When our circuit breaker opens, an oil damper stops the main shaft. The damper stands on the case's 4 mm steel floor, which is too thin for the blow. Design the piece that goes between them and leads the blow into the two upright partitions beside it.

Take the damper's axis as datum. The partitions' faces are 79 mm to the left and 49 mm to the right, and they end 34 mm behind the axis. The damper's foot is 44 mm square. Four M5 screws, 32 x 32 mm apart, enter it through 5.5 mm holes in the floor. The foot should sit 12 mm above the floor, adjustable by 2 mm up or down at assembly.

The springs release at most 34 J over the damper's 8 mm stroke: 4.3 kN on average, 10,000 times. The case is welded and then coated. One per breaker, 1,200 a year.

The pad is a beam across the bay, welded to both partitions and to the floor. It is 127.8 mm long, which leaves 0.1 mm at each end for fitting, and 60 mm deep, so it carries the whole foot and ends in front of the partitions' rear edges.

I make it 10 mm thick. As a simple beam it sees 4,250 N x 49 / 128 x 63 mm = 102 N m at its left holes, and 140 MPa on the 44 x 10 mm there. At 4 mm it would see 870. The remaining 2 mm under the foot are left for shims, which can be added or taken out to set the height.

The four screw holes are 8 mm. The floor's 5.5 mm holes place the screws, so the pad may shift a little in welding without catching them.

It is laser cut from S355, which welds well, and is powder coated with the case.

The part in FreeCAD (millimetres):

```python
"""Damper pad. Welded to the base between two partitions, into which it leads the opening blow; drawn about the damper's axis"""

import FreeCAD as App
import Part
from FreeCAD import Vector

PLATE = 4
P1, P2 = -181, -49  # left faces of the partitions
DAMPER_X = -98
DAMPER_SCREWS = [(x, y) for x in (-16, 16) for y in (-16, 16)]
DAMPER_PAD_DEEP = 60
DAMPER_PAD_T = 10

left, right = P1 + PLATE + 0.1 - DAMPER_X, P2 - 0.1 - DAMPER_X
pad = Part.makeBox(right - left, DAMPER_PAD_DEEP, DAMPER_PAD_T, Vector(left, -DAMPER_PAD_DEEP / 2, 0))
corners = [e for e in pad.Edges if e.BoundBox.ZLength > DAMPER_PAD_T / 2]
pad = pad.makeFillet(3, corners)

holes = [Part.makeCylinder(8 / 2, DAMPER_PAD_T + 2, Vector(x, y, -1)) for x, y in DAMPER_SCREWS]

result = pad.cut(holes)
Part.show(result)
```
